- Rolls inside a fixed ring and passes its slow turning to a hub: 6 N m, 16 N m in a jam.
- Datum: point where wheel axis and main axis cross, z rearward. The axes differ by 0.75°, so the wheel's is 0.55 off at z = 42.
- Ring: 90 teeth, module 0.5, shift 1.77, tip 45.1, root 47.1, from z = 34 to 51, where a wall follows. One tooth fewer is needed here.
- Bearing inside: 17 x 35 x 10, at z = 37 to 47. Its eccentric orbits at 1,400 rpm.
- Hub: 30 outer teeth, module 1, tip 32. It slides ±6; only z = -2.5 to 4.5 is always covered, and it reaches z = 16.5.
- Housing bore: 42 from z = -3 to 9, then 52.
- Greased, closed room. 300 a year.

Wheel and coupling are one piece, so no joint has to carry the 16 N m between them. It is 42CrMo4: turned, hobbed outside, broached inside, hardened, with the bearing's seat ground last.

The 89 outer teeth sit right over the bearing, so their load doesn't tip it. Because the wheel is tilted, its throw grows by 0.13 mm over the 10 mm face. Straight teeth would bear at one end. I cut them on a 2° taper: each flank recedes by 0.35 x sin 20° = 0.12 mm over the face, which matches the growth along the line of contact.

The inner teeth are only 4 mm long and centred where the axes cross. There the wobble barely moves them, and the sliding hub always covers them. They have 0.5 mm of play for the tilt. Between them runs a 40 mm tube with a 33 bore, wide enough for the hub's tips. A circlip groove behind the bearing leaves a 1.4 mm rim.

CAD program (build123d, mm):

```python
"""Gear wheel. Wheel and coupling tube in one: the tapered outer teeth, module 0.5, roll in the ring gear; the inner ones, module 1, drive the hub.

z runs rearward along the wheel's own axis, from its front end: z = 0 here is z = -2 in the brief. The X_ places count along the main axis, with the axes crossing at 63.
"""

from math import acos, cos, degrees, pi, radians, sin, tan
from build123d import *

EDGE = 0.3
LEAD_IN = 0.5
BEARING_PRESS = 0.01
GEAR_MODULE = 0.5
WHEEL_TEETH = 89
WHEEL_TIP_D = 45.5
WOBBLE_L = 42
X_MESH = 105
X_COUPLING = X_MESH - WOBBLE_L
WHEEL_FACE, WHEEL_TAPER = 10, 2  # the teeth lie on a cone, so that the tilted wheel bears on its whole face
WHEEL_TUBE_D, WHEEL_ROOM_D, WHEEL_NOSE_D, WHEEL_NOSE_L = 40, 33, 42, 3
COUPLING_MODULE, COUPLING_TEETH, COUPLING_TIP_D, COUPLING_ROOT_D = 1, 30, 28.4, 32.6
COUPLING_L, COUPLING_PLAY = 4, 0.5  # the wheel's short teeth lie where the axes cross, and may float 0.2; play in place of crowning
X_WHEEL = X_COUPLING - COUPLING_L / 2
WHEEL_L = X_MESH + WHEEL_FACE / 2 + WHEEL_NOSE_L - X_WHEEL
WHEEL_BEARING = CAM_D, WHEEL_SEAT_D, WHEEL_BEARING_W = 17, 35, 10  # 6003
X_WHEEL_BEARING = X_MESH - WHEEL_BEARING_W / 2
CIRCLIP_GROOVE_D = 37
CIRCLIP_GROOVE_W = 1.6
BASE = (Align.CENTER, Align.CENTER, Align.MIN)


def section(outside, bore=()):
    """Half section of a turned piece. Corners are (diameter, z), with a chamfer as a third size, or a radius if that is negative."""
    corners = [*outside, *reversed(bore or [(0, outside[0][1]), (0, outside[-1][1])])]
    with BuildSketch(Plane.XZ) as half:
        with BuildLine():
            Polyline([(d / 2, z) for d, z, *_ in corners], close=True)
        make_face()
        for d, z, size in (c for c in corners if len(c) == 3):
            corner = half.vertices().sort_by_distance((d / 2, z, 0))[0]
            chamfer(corner, size) if size > 0 else fillet(corner, -size)
    return half.sketch


def tooth_corners(module, teeth, low_d, high_d, shift=0, backlash=0):
    """One involute tooth of 20 degrees on +x, as (radius, angle) at the foot, middle and top of its flank."""
    involute = lambda a: tan(a) - a
    base, pressure = module * teeth / 2 * cos(radians(20)), radians(20)
    half = (pi / 2 + 2 * shift * tan(pressure) - backlash / module) / teeth + involute(pressure)
    return [(r, degrees(half - involute(acos(min(base / r, 1))))) for r in (low_d / 2, (low_d + high_d) / 4, high_d / 2)]


def gear_outline(module, teeth, low_d, high_d, shift=0, backlash=0):
    """A wheel's outline, or the room inside a ring."""
    flank, step = tooth_corners(module, teeth, low_d, high_d, shift, backlash), 360 / teeth
    polar = lambda r, a: (r * cos(radians(a)), r * sin(radians(a)))
    rising, falling = ([polar(r, way * a) for r, a in flank] for way in (-1, 1))
    with BuildLine() as tooth:
        ThreePointArc(rising)
        ThreePointArc(rising[2], polar(high_d / 2, 0), falling[2])
        ThreePointArc(falling[::-1])
        ThreePointArc(falling[0], polar(low_d / 2, step / 2), polar(low_d / 2, step - flank[0][1]))
    with BuildSketch() as outline:
        make_face([edge.rotate(Axis.Z, k * step) for k in range(teeth) for edge in tooth.edges()])
    return outline.sketch


def root_d(module, teeth, shift=0):
    return module * (teeth - 2.5 + 2 * shift)


COUPLING_FORM = (COUPLING_MODULE, COUPLING_TEETH, COUPLING_TIP_D, COUPLING_ROOT_D, 0, -COUPLING_PLAY)
WHEEL_SHOULDER = X_WHEEL_BEARING - X_WHEEL
CIRCLIP_AT, WHEEL_SEAT = WHEEL_SHOULDER + WHEEL_BEARING_W, WHEEL_SEAT_D - BEARING_PRESS
TEETH_FROM, TEETH_TO = (X_MESH + way * WHEEL_FACE / 2 - X_WHEEL for way in (-1, 1))
WHEEL_OUTSIDE = [(WHEEL_TUBE_D, 0, LEAD_IN), (WHEEL_TUBE_D, TEETH_FROM, -0.8), (WHEEL_TIP_D, TEETH_FROM, EDGE), (WHEEL_TIP_D, TEETH_TO, LEAD_IN), (WHEEL_NOSE_D, TEETH_TO), (WHEEL_NOSE_D, WHEEL_L, EDGE)]
WHEEL_INSIDE = [(COUPLING_TIP_D - 0.2, 0, LEAD_IN), (COUPLING_TIP_D - 0.2, COUPLING_L), (WHEEL_ROOM_D, COUPLING_L), (WHEEL_ROOM_D, WHEEL_SHOULDER), (WHEEL_SEAT, WHEEL_SHOULDER), (WHEEL_SEAT, WHEEL_L, EDGE)]


def wheel_shift(z):
    """The teeth's profile shift: none in the middle of the face, and less where the tilt carries them further out."""
    return (X_MESH - X_WHEEL - z) * tan(radians(WHEEL_TAPER)) / GEAR_MODULE


def wheel_gaps():
    with BuildPart() as gaps:
        with Locations((0, 0, TEETH_FROM)):
            Cylinder(WHEEL_TIP_D, WHEEL_FACE, align=BASE)
        loft([Pos(0, 0, z) * gear_outline(GEAR_MODULE, WHEEL_TEETH, root_d(GEAR_MODULE, WHEEL_TEETH, wheel_shift(z)), WHEEL_TIP_D + 0.2, wheel_shift(z)) for z in (TEETH_FROM, TEETH_TO)], ruled=True, mode=Mode.SUBTRACT)
    return gaps.part


with BuildPart() as wheel:
    revolve(section(WHEEL_OUTSIDE, WHEEL_INSIDE), Axis.Z)
    extrude(gear_outline(*COUPLING_FORM), COUPLING_L, mode=Mode.SUBTRACT)
    with Locations((0, 0, CIRCLIP_AT)):
        Cylinder(CIRCLIP_GROOVE_D / 2, CIRCLIP_GROOVE_W, align=BASE, mode=Mode.SUBTRACT)
    add(wheel_gaps(), mode=Mode.SUBTRACT)

result = wheel.part
```
